Upper half of a folding toy quadcopter's body. It also holds four arms at both ends of their swing. 300,000 a year. Datum: x aft, y from the centreline, z up.
- Seam with the lower half: z 39.8 ahead of x 11; 14.5 from x 22.5 to 49.3; 25 behind 52.3. Body: x -63.3 to 55.6.
- Hinge posts: (-21.8, ±21.2), top z 41.5; (36.3, ±21.6), top z 16.2. Holes 2.98 x 1.2 deep. Arm rings end level with them.
- 1.4 mm screws rise 3 mm above the posts, and to z 42.8 at (-43, ±23.3) and (-51, ±21.6).
- Arm lobes, radius 0.5: crest 6.6 from the front hinge, inboard, z 33.6 to 36.2; 4.9 from the rear, 15° inboard of aft, z 14.1 to 16.2. Hold 5 mN·m; release under 5 N at 73 mm.
- Nose grille: 45.6 wide, up to z 45.5.
- Button: 8.4 round at x 0.4, neck aft to 6.4, screw at x -13.6.
- Light strip: 22 x 3.4 at x 21. Tail light: top z 25.2, x 52.9.

The shell must close the body and also act as the arms' spring, so I want a plastic that flexes and takes screws: ABS, injection moulded, 1.1 mm thick with 0.75° of draft.

Each arm gets a grooved leaf hanging from the roof, moulded 0.4 mm into the lobe's place so that it presses at both ends of the swing. The front leaves are 1.5 mm thick and 9 wide, and the lobes sink 0.5 mm into their grooves. The rear ones hang from low sloping caps and are short. They are 1.2 mm thick and take the lobes only 0.3 mm deep, which holds the strain on the lobe's crest to about 1.5 x 1.2 x 0.7 / 7.9² = 2 %.

Bosses with 2.9 mm spigots enter the hinge posts and locate the shell. Three ribs round each boss end level with the post and keep the arm's ring down. Other ribs trap the grille and hold down the tail light. Two more carry the light strip and give its legs an edge to snap under.

The model, in build123d:

```python
"""Top shell."""

import functools
import math
from build123d import *

WALL = 1.1
THIN = 0.9  # the front lobes start this far above the underside of the arm's root
SLOPE = math.tan(math.radians(0.75))  # draft
PILOT, PILOT_DEPTH = 1.1, 4.5  # for the 1.4 tapping screws
BOSS = 3.2
ROOT_LOW, ROOT_TOP, COLLAR_TOP = 4.4, 11.2, 13.2
SPIGOT_D, SPIGOT_L = 2.9, 1.0  # the top shell's pilots in the posts
LOBE_R = 0.5
PRELOAD = 0.4
SEAT_OFF = 0.2
PAIRS = {  # hinge, height, length, angle open, angle of folding; the detent's side, its lobes' radius and heights, how deep they sink and on what flank, and its leaf's thickness, width, root and angle of bending
    "front": dict(end=-1, x=-21.8, y=21.2, z=28.3, length=73.5, open=62.0, fold=116.0, detent=270, lobe=6.6, lobe_z=(ROOT_LOW + THIN, 7.9), sink=0.5, flank=53, leaf=(1.5, 9.0), root=19.4, bend=4.5),
    "rear": dict(end=1, x=36.3, y=21.6, z=3.0, length=77.0, open=59.5, fold=118.5, detent=345, lobe=4.9, lobe_z=(ROOT_TOP - 0.1, COLLAR_TOP), sink=0.3, flank=45, leaf=(1.2, 7.0), root=20.2, bend=5.5),
}
FRONT, REAR = PAIRS["front"], PAIRS["rear"]
SEAM_HIGH, SEAM_LOW = (p["z"] + ROOT_TOP + 0.3 for p in (FRONT, REAR))
TAIL_Z = 25.0
NOSE = [(-63.3, 0, 100), (-62.9, 10, 30), (-61.5, 17.2, 5), (-55, 23.9, 6), (-50.3, 25.7, 10), (-25, 27.6, 40), (-12.7, 28.1, 3), (-4.7, 19.9, 1)]
LUG = [(22.8, 19.7, 1), (29.6, 28.6, 3), (34.6, 28.6, 8), (44.8, 26.1, 3), (51.3, 16.9, 1.6)]
TAIL = [(23, 19.15), (51.3, 17.6, 4), (55.6, 14.4, 2.5)]
SEAM = [(-90, SEAM_HIGH), (11, SEAM_HIGH), (22.5, SEAM_LOW), (49.3, SEAM_LOW), (52.3, TAIL_Z), (90, TAIL_Z)]
ROOF = [(-66, 46.7), (-48, 49.2), (-28, 50), (-8, 49.7), (12, 48.6), (32, 46.1), (46, 42.6), (58, 38)]
PANEL_HALF, CROWN, FACET, CREASE_BLEND, ROOF_BLEND = 15.0, 0.5, 0.4, 4.0, 1.0
SEAM_KEYS = (-2.5, 7.0), (2.2,)  # ribs of the lower body and of the top shell that reach past the seam
SHELL_SCREWS = [(-43, 23.3), (-51, 21.6)]
SHELL_SCREW_Z = SEAM_HIGH - 3.0
GRILLE_WINDOW = [(21, 38.4), (22.8, SEAM_HIGH), (21.8, 43.7), (14, 45.5)]
GRILLE_RIB_X = -60.7
BUTTON_X = 0.4
BUTTON_R = 4.2
BUTTON_NECK = (6.0, 4.6)
BUTTON_SCREW = BUTTON_X - 14
BUTTON_TAB_Z = 44.3
STRIP_X, STRIP_SIZE = 21.0, (22.0, 3.4)
STRIP_DEPTH, STRIP_RIB, STRIP_HOOK_Z = 1.3, 7.4, 40.0  # its seat on two ribs
TAIL_LIGHT_X = 52.9
TAIL_RIB_Y = 9.0
SIDES = (-1, 1)
CUT, KEEP = Mode.SUBTRACT, Mode.INTERSECT


def both(half):
    """A whole outline from its right half."""
    return [*half, *((p[0], -p[1], *p[2:]) for p in half[::-1] if p[1])]


def mirrored(points):
    """Each point on both sides."""
    return [(x, s * y) for x, y in points for s in SIDES]


def rect(x0, x1, y0, y1, r=0):
    return [(x0, y0, r), (x1, y0, r), (x1, y1, r), (x0, y1, r)]


def oval(x, y, length, width):
    return rect(x - length / 2, x + length / 2, y - width / 2, y + width / 2, 0.47 * min(length, width))


def outline(points, z=0.0, inset=0.0):
    """A closed wire through corners (x, y, radius), moved in by inset."""
    p = [Vector(q[0], q[1], z) for q in points]
    hand = math.copysign(1, sum(p[k - 1].cross(p[k]).Z for k in range(len(p))))
    ends = []
    for k, q in enumerate(points):
        a, b = (p[k] - p[k - 1]).normalized(), (p[(k + 1) % len(p)] - p[k]).normalized()
        turn = math.atan2(a.cross(b).Z, a.dot(b))
        left = Vector(-a.Y - b.Y, a.X + b.X).normalized()
        corner = p[k] + left * (hand * inset / math.cos(turn / 2))
        if len(q) > 2 and q[2]:
            r = max(q[2] - inset * hand * math.copysign(1, turn), 0.2)
            run = r * abs(math.tan(turn / 2))
            ends.append((corner - a * run, corner + left * math.copysign(r / math.cos(turn / 2) - r, turn), corner + b * run))
        else:
            ends.append((corner,))
    edges = []
    for last, this in zip(ends[-1:] + ends, ends):
        edges.append(Edge.make_line(last[-1], this[0]))
        if len(this) == 3:
            edges.append(Edge.make_three_point_arc(*this))
    return Wire(edges)


def prism(points, z0, z1, inset=0.0, true_at=None, slope=SLOPE):
    """An outline drawn from z0 to z1, narrowing by the draft; it has its size at z0 or at true_at."""
    at, way = z0 if true_at is None else true_at, math.copysign(slope, z1 - z0)
    return Solid.make_loft([outline(points, z, inset + way * (z - at)) for z in (z0, z1)], ruled=True)


def plate(points, z0, z1, inset=0.0):
    return Solid.extrude(Face(outline(points, z0, inset)), (0, 0, z1 - z0))


def across(points, y0, y1, inset=0.0, skew=0.0):
    """An outline in x and z, drawn along y."""
    return Solid.extrude(Face(outline(points, -y0, inset)).rotate(Axis.X, 90), (skew * (y1 - y0), y1 - y0, 0))


def along(points, x0, x1, inset=0.0):
    """An outline in y and z, drawn along x."""
    return Solid.extrude(Plane.YZ * Face(outline(points, x0, inset)), (x1 - x0, 0, 0))


def section(half):
    """A whole outline in y and z from its right half."""
    return [*half, *((-p[0], *p[1:]) for p in half[::-1])]


def rod(x, y, z0, z1, d):
    return Solid.make_cylinder(d / 2, abs(z1 - z0), Plane((x, y, min(z0, z1))))


def taper(x, y, z0, z1, d, d1=None):
    """A boss or cored hole, d across at z0, narrowing by the draft or to d1."""
    d1 = d - 2 * SLOPE * abs(z1 - z0) if d1 is None else d1
    return Solid.make_cone(d / 2, d1 / 2, abs(z1 - z0), Plane((x, y, z0), x_dir=(1, 0, 0), z_dir=(0, 0, z1 - z0)))


def pilot(x, y, z0, z1):
    """A tapping screw's hole with its lead-in."""
    return [taper(x, y, z0, z1, PILOT), taper(x, y, z0, z0 + math.copysign(0.2, z1 - z0), 1.4, PILOT - 0.04)]


def polar(r, angle):
    return r * math.cos(math.radians(angle)), r * math.sin(math.radians(angle))


def turned(points, angle):
    c, s = polar(1, angle)
    return [(x * c - y * s, x * s + y * c) for x, y in points]


def at_hinge(pair, side, points):
    """Points given from a hinge, x away from the body's middle and y outward, in the body's coordinates."""
    return [(pair["x"] + pair["end"] * x, side * (pair["y"] + y)) for x, y in points]


HINGES = [(pair, side) for pair in (FRONT, REAR) for side in SIDES]


def under_seam():
    return across([*SEAM, (90, -30), (-90, -30)], -60, 60)


def grille_window(inset=0.0):
    return along(section(GRILLE_WINDOW), -70, -53, inset)


def seam_key(x, side, root, other):
    """A rib that stands on one shell's floor at height root, and reaches past the seam inside the other's wall, which runs to the corner other."""
    (x0, y0, _), (x1, y1, *_) = NOSE[-1], other
    wall, way = y0 + (y1 - y0) * (x - x0) / (x1 - x0) - WALL, math.copysign(1, SEAM_HIGH - root)
    rib = prism(rect(x - 0.6, x + 0.6, side * (wall - 1.9), side * (wall + 0.45)), root, SEAM_HIGH, 0, SEAM_HIGH)
    return rib + prism(rect(x - 0.6, x + 0.6, side * (wall - 1.9), side * (wall - 0.08)), SEAM_HIGH, SEAM_HIGH + 1.6 * way, slope=0.15)


@functools.cache
def roof(drop=0.0):
    """All under the crowned middle panel and the two facets beside it."""
    if drop:
        return Pos(0, 0, -drop) * roof()
    sections = []
    for x, z in ROOF:
        p = [Vector(x, s * y, h) for s in SIDES for y, h in ((PANEL_HALF, z - CROWN), (34, z - CROWN - FACET * (34 - PANEL_HALF)), (34, -5))]
        face = Face(Wire([Edge.make_three_point_arc(p[0], (x, 0, z), p[3]), *(Edge.make_line(p[a], p[b]) for a, b in ((3, 4), (4, 5), (5, 2), (2, 1), (1, 0)))]))
        sections.append(face.fillet_2d(CREASE_BLEND, face.vertices().group_by(Axis.Z)[-1]).outer_wire())
    return Solid.make_loft(sections)


@functools.cache
def top_skin(inset=0.0):
    """Roof, sides and the caps over the rear hinges as one solid that runs on below the seam."""
    low = 10 - inset
    with BuildPart() as skin:
        add(prism(both(NOSE + TAIL), low, 55, inset, SEAM_HIGH))
        add(roof(inset * 1.05), mode=KEEP)
        if not inset:
            eaves = [e for f in skin.faces() if abs(f.normal_at().Z) < 0.1 for e in f.edges() if min(v.Z for v in e.vertices()) > 30]
            fillet(eaves, ROOF_BLEND)
        cap = prism(both([(19.9, 16.15), *LUG[1:]]), low + 0.5, 35, inset + SLOPE * (SEAM_HIGH - SEAM_LOW), SEAM_LOW)
        add(cap & along(section([(32, 0), (32, 19.9), (14, 30.4)]), 10, 60, inset))
    return skin.part


def leaf_face(pair):
    return pair["lobe"] - pair["sink"] - PRELOAD


def detent_leaf(pair, side):
    """A grooved leaf that hangs from the roof. It is drawn as moulded, into the lobe by its preload; 0.5 to 2 N at an arm's rotor click the arm out."""
    (thick, width), face = pair["leaf"], leaf_face(pair)
    tip, top = pair["z"] + pair["lobe_z"][0] + 0.3, 50
    sink, flank = pair["sink"], math.radians(pair["flank"])
    half = SEAT_OFF + LOBE_R / math.sin(flank) - (LOBE_R - sink) / math.tan(flank)
    groove = [(face + x, half - x / math.tan(flank)) for x in (-0.5, sink + 0.15)]
    place = lambda points: at_hinge(pair, side, turned(points, pair["detent"]))
    leaf = prism(place(both([(face, width / 2), (face + thick, width / 2)])), top, tip, 0, tip)
    return (leaf - plate(place(both(groove)), tip - 1, pair["z"] + pair["lobe_z"][1] + 0.3)) & top_skin(WALL / 2)


def button_key(z0, z1, inset=0.0):
    """The button's keyhole shape: a round cap with a neck toward the light strip."""
    length, width = BUTTON_NECK
    return taper(BUTTON_X, 0, z0, z1, 2 * (BUTTON_R - inset)) + prism(rect(BUTTON_X, BUTTON_X + length, -width / 2, width / 2, 0.5), z0, z1, inset)


def strip_seat():
    """The top light's window, down to the ribs that it lies on."""
    return plate(oval(STRIP_X, 0, *STRIP_SIZE), 40, 52) - roof(STRIP_DEPTH)


inside = top_skin(WALL / 2)
with BuildPart() as shell:
    add(top_skin())
    add(top_skin(WALL), mode=CUT)
    add([under_seam(), grille_window()], mode=CUT)
    # Screw bosses with their pilots, detents, and the ribs on the tail light and behind the grille
    for pair, s in HINGES:
        x, y, z = pair["x"], s * pair["y"], pair["z"] + COLLAR_TOP
        add(taper(x, y, z + 16, z, BOSS + 0.7) & inside)
        for a in (75, 180, 285):  # ribs that bear on the arm's collar
            add(prism(at_hinge(pair, s, turned(both([(0, 0.55), (3.7, 0.55)]), pair["detent"] + a)), z + 14, z, true_at=z) & inside)
        add([rod(x, y, z, z + 0.3 - SPIGOT_L, SPIGOT_D), taper(x, y, z + 0.3 - SPIGOT_L, z - SPIGOT_L, SPIGOT_D, SPIGOT_D - 0.6)])
        add(pilot(x, y, z - SPIGOT_L, z + 3.55), mode=CUT)
        add(detent_leaf(pair, s))
    for x, y in mirrored(SHELL_SCREWS):
        add(prism(oval(x, y + math.copysign(1.5, y), BOSS + 0.2, BOSS + 3.2), 50, SEAM_HIGH) & inside)
        add(pilot(x, y, SEAM_HIGH, SHELL_SCREW_Z + 6.6), mode=CUT)
    for s in SIDES:
        add(prism(rect(TAIL_LIGHT_X - 0.8, 57, s * TAIL_RIB_Y - 0.55, s * TAIL_RIB_Y + 0.55), 45, TAIL_Z + 0.2, 0, TAIL_Z) & inside)
        add([seam_key(x, s, 50, LUG[0]) & inside for x in SEAM_KEYS[1]])
        add(prism(oval(STRIP_X + s * STRIP_RIB, 0, 1.2, 6), 50, STRIP_HOOK_Z, true_at=STRIP_HOOK_Z) & inside)
        add(prism(rect(GRILLE_RIB_X, -58, s * 6 - 0.65, s * 6 + 0.65), 50, 44) & inside)
    add(taper(BUTTON_SCREW, 0, 49.4, BUTTON_TAB_Z + WALL, BOSS + 0.1))
    add(pilot(BUTTON_SCREW, 0, BUTTON_TAB_Z + WALL, BUTTON_TAB_Z + PILOT_DEPTH), mode=CUT)
    add([button_key(45, 52, -0.25), strip_seat()], mode=CUT)

result = shell.part
```
